Job: hold the stepper that turns a vertical ball screw by a short toothed belt, at the back of a robot's head.

From the motor's axis, x to the right and y to the rear, with the motor's flange at z 0:
- The motor hangs below: pilot 22 mm, M3 on a 31 mm square, 370 g. Its shaft points up.
- The ball screw is at y −70. The belt needs at least 3 mm of tensioning along y.
- The support is the top edge of a 10 mm plate, y −48 to −38, at z 0, with M4 threads at x −20 and 16, y −43.
- A rear cover and a cable bracket are screwed to the back, at y 31.8: M3 at x −14 and 8, z 3.
- A side cover stands at x 21.8.
- 200 a year.

Strength is no issue here. The motor's 3.6 N at 43 mm from the screws bends a 47 × 6 mm section with 156/282 = 0.6 MPa. Fastening and belt adjustment set the shape.

It is a flat 6061-T6 plate, 47 × 79.8 × 6 mm, milled. The 6 mm leave 1.5 mm of metal above and below the M3 threads in the rear edge, which are cut in a jig.

The pilot's opening is a slot, 22.1 wide and 26 long, and the four motor screws have matching slots. The motor can slide 2 mm either way along the belt. The slot's width keeps it in line with the belt.

The front rests on the support's full 10 mm, held by two M4 screws through plain holes. The right edge stops at 21, which leaves 0.8 mm to the side cover.

The part in CadQuery (millimetres):

```python
"""Z motor plate. Lies on the Z plate's top; the motor hangs under it and slides back to tighten the belt. Origin: on the motor's axis."""

import cadquery as cq


def both(half, middle=0):
    return middle - half, middle + half


THREAD_PITCH = {3: 0.5, 4: 0.7, 5: 0.8, 6: 1, 8: 1.25}
CLEARANCE = {3: 3.4, 4: 4.5, 5: 5.5, 6: 6.6, 8: 9}
COVER_T = 1.2
PLATE_T = 12
RAILS = {15: (15, 10, 40, 4.5, 16, 4, 32, 42.1, 26.7, 20, 25, 4), 12: (12, 8, 25, 4.5, 13, 3, 27, 34.7, 21.7, 15, 20, 3.5), 9: (9, 6.5, 20, 3.5, 10, 2, 20, 39.9, 29.9, 16, 15, 3),
         "12 long": (12, 8, 25, 4.5, 13, 3, 27, 45.4, 32.4, 20, 20, 3.5)}
STEPPERS = {23: (56.4, 56, 47.14, 5.1, 5, 38.1, 1.6, 6.35, 21, 5, 14), 17: (42.3, 48, 31, 3, 4.5, 22, 2, 5, 24, 8, 9)}
SEAT_DEEP = 3
BLOCK_TOP = RAILS[15][4] - SEAT_DEEP
CARRIAGE_T = 6
SADDLE_H = 15
SADDLE_TOP = BLOCK_TOP + CARRIAGE_T + SADDLE_H
COLUMN_AT = (-97, 149)
COLUMN_D = 58
BEAM_PLATE_Y = COLUMN_AT[1] - COLUMN_D / 2 - PLATE_T
BOX_BACK = 145
Z_PLATE_T = 10
Z_PLATE_Y = BEAM_PLATE_Y - SADDLE_TOP - Z_PLATE_T  # its front face
SCREW_X = 14
SCREW_Y = 42
Z_BELT_SPAN = 70
Z_MOTOR_Y = SCREW_Y + Z_BELT_SPAN
MOTOR_PLATE_T, MOTOR_PLATE_SCREW_X, BOX_SCREW_X = 6, (-6, 30), both(11, 11)


def tapped(size, depth):
    """The thread at its major diameter; the tap drill runs on three pitches."""
    core, floor = round(size - THREAD_PITCH[size], 1), depth + 3 * THREAD_PITCH[size]
    return (
        cq.Workplane("XY")
        .polyline([
            (0, 0),
            (size / 2, 0),
            (size / 2, -depth),
            (core / 2, -depth),
            (core / 2, -floor),
            (0, -floor - 0.18 * core),
        ])
        .close()
        .revolve(360, (0, 0), (0, 1))
    )


y0, y1 = Z_PLATE_Y - Z_MOTOR_Y, BOX_BACK - COVER_T - Z_MOTOR_Y
pitch = STEPPERS[17][2]

plate = (
    cq.Workplane("XY", origin=(-26, y0, 0))
    .box(21 + 26, y1 - y0, MOTOR_PLATE_T, centered=False)
    .faces(">Z")
    .workplane(origin=(0, 0, 0))
    .slot2D(STEPPERS[17][5] + 4, STEPPERS[17][5] + 0.1, 90)
    .cutThruAll()
    .rarray(pitch, pitch, 2, 2)
    .slot2D(CLEARANCE[3] + 4, CLEARANCE[3], 90)
    .cutThruAll()
    .pushPoints([(x - SCREW_X, y0 + Z_PLATE_T / 2) for x in MOTOR_PLATE_SCREW_X])
    .hole(CLEARANCE[4])
)

for x in BOX_SCREW_X:
    plate = plate.cut(tapped(3, 7).translate((x - SCREW_X, y1, MOTOR_PLATE_T / 2)))

result = plate
```
